- Holds a set screw that pushes a sliding drive plate sideways, to set the play of a gear mesh.
- Datum: the lower edge of the carriage's side face, which is 13 mm high here.
- Two M5 threads in that face, 20 mm apart, 6.5 mm up and 14 deep.
- The drive plate's edge stands 7 mm behind the face, from 13 to 33 mm up, and can come back by 6.5 mm.
- The set screw is M8 × 25 with a thin lock nut, 13 mm across flats.
- Should the plate's clamps slip, each screw sees 1.1 kN.
- Stay within 25 mm of the carriage's side.
- Two to a machine, 300 a year.

The push has to act above the carriage's face, while the fixing screws sit in it, so the block is a small upright lever. I saw it from 30 × 12 mm bright flat in S235, 36 mm long, and drill and tap it in one set-up.

The M8 thread lies 22 mm up, near the middle of the plate's edge. The lock nut then clears the M5 heads by over 6 mm.

With 1.1 kN on the set screw, the row of M5 holes sees 1,100 × 15.5 / (25 × 12² / 6) = 28 MPa. The block tips about its lower edge and pulls each M5 with 1,100 × 22 / 6.5 / 2 = 1.9 kN, which an M5 holds. Its 12 mm also gives the M8 one and a half diameters of thread.

The model, in OpenSCAD:

```openscad
// Push block. Lies on the face that meets the carriage.

$fn = 96;

CLEAR_5 = 5.5;
BREAK = 0.5;  // edge break and lead-in
PUSH_W = 36;
PUSH_H = 30;
PUSH_T = 12;
PUSH_HOLES = 20;
PUSH_LOW = 6.5;
PUSH_HIGH = 22;
eps = 0.01;

// Evenly spaced places about zero.
function row(pitch, count) =
    [for (k = [0 : count - 1]) (k - (count - 1) / 2) * pitch];

module hole(d) {
    translate([0, 0, -eps])
        cylinder(d = d, h = PUSH_T + 2 * eps);
}

// Block with its top edges chamfered.
module body() {
    hull() {
        translate([-PUSH_W / 2, 0, 0])
            cube([PUSH_W, PUSH_H, PUSH_T - BREAK]);
        translate([-PUSH_W / 2 + BREAK, BREAK, 0])
            cube([PUSH_W - 2 * BREAK, PUSH_H - 2 * BREAK, PUSH_T]);
    }
}

difference() {
    body();
    for (x = row(PUSH_HOLES, 2))
        translate([x, PUSH_LOW, 0])
            hole(CLEAR_5);
    translate([0, PUSH_HIGH, 0])
        hole(8);
}
```
